- Separates a greased planetary gear train from the brushless motor that drives it, and is the end stop for the gear layers, which rub on it directly or through a loose steel washer.
- Datum: the gear-side face, on the motor's axis.
- Lies in a round socket of 32 mm, clamped between its floor and the rim of the motor housing (24.6 mm inside, 31.96 outside).
- Six M1.6 screws cross it on a 28 mm circle, from 30° in 60° steps. A 2.02 mm pin crosses at 180° on the same circle.
- The rotor's 4.5 mm boss passes through the centre at up to 11,100 rpm. It ends 0.2 mm above the datum and carries an 8.8 mm gear there.
- The rotor's lid turns 1.4 mm below the datum.
- Grease must stay on the gear side.
- Quantity: 1,000 a year.

A flat disc does this job, so it is laser-cut from 0.8 mm spring steel, hard enough for gears or washer to rub on, and tumbled to take off the burr. At 0.8 mm it stays 0.6 mm clear of the rotor's lid.

The centre hole is 4.9 mm, which leaves 0.2 mm round the boss. A rubbing seal would cost torque at 11,100 rpm; the narrow gap costs none, and the 8.8 mm gear covers it from the grease side.

The outside is 31.9 mm, for an easy drop into the 32 mm socket. All seven outer holes are 2.1 mm: loose on the screws, close on the pin, which alone sets the angle. They leave 0.9 mm of steel to the rim.

CAD program (build123d, mm):

```python
"""Wear plate. z = 0 is the motor-side face; the datum, the gear-side face, is at z = 0.8."""

from build123d import *

PLATE_D, PLATE_HOLE, PLATE_T, PLATE_GAP = 31.9, 2.1, 0.8, 0.2  # the gap is to the rotor's boss and to the pinion's back
CAP_CIRCLE, CAP_SCREWS, CAP_PHASE = 28, 6, 30
DOWEL_AT = (-CAP_CIRCLE / 2, 0)
BELL_BOSS_D = 4.5
PLATE_BORE = BELL_BOSS_D + 2 * PLATE_GAP

# Shuts the gear room off from the motor. Only the rotor's plain boss passes it, in a gap seal that the pinion's back covers and flings clear
with BuildPart() as plate:
    with BuildSketch():
        Circle(PLATE_D / 2)
        Circle(PLATE_BORE / 2, mode=Mode.SUBTRACT)
        with PolarLocations(CAP_CIRCLE / 2, CAP_SCREWS, CAP_PHASE):
            Circle(PLATE_HOLE / 2, mode=Mode.SUBTRACT)
        with Locations(DOWEL_AT):
            Circle(PLATE_HOLE / 2, mode=Mode.SUBTRACT)
    extrude(amount=PLATE_T)

result = plate.part
```
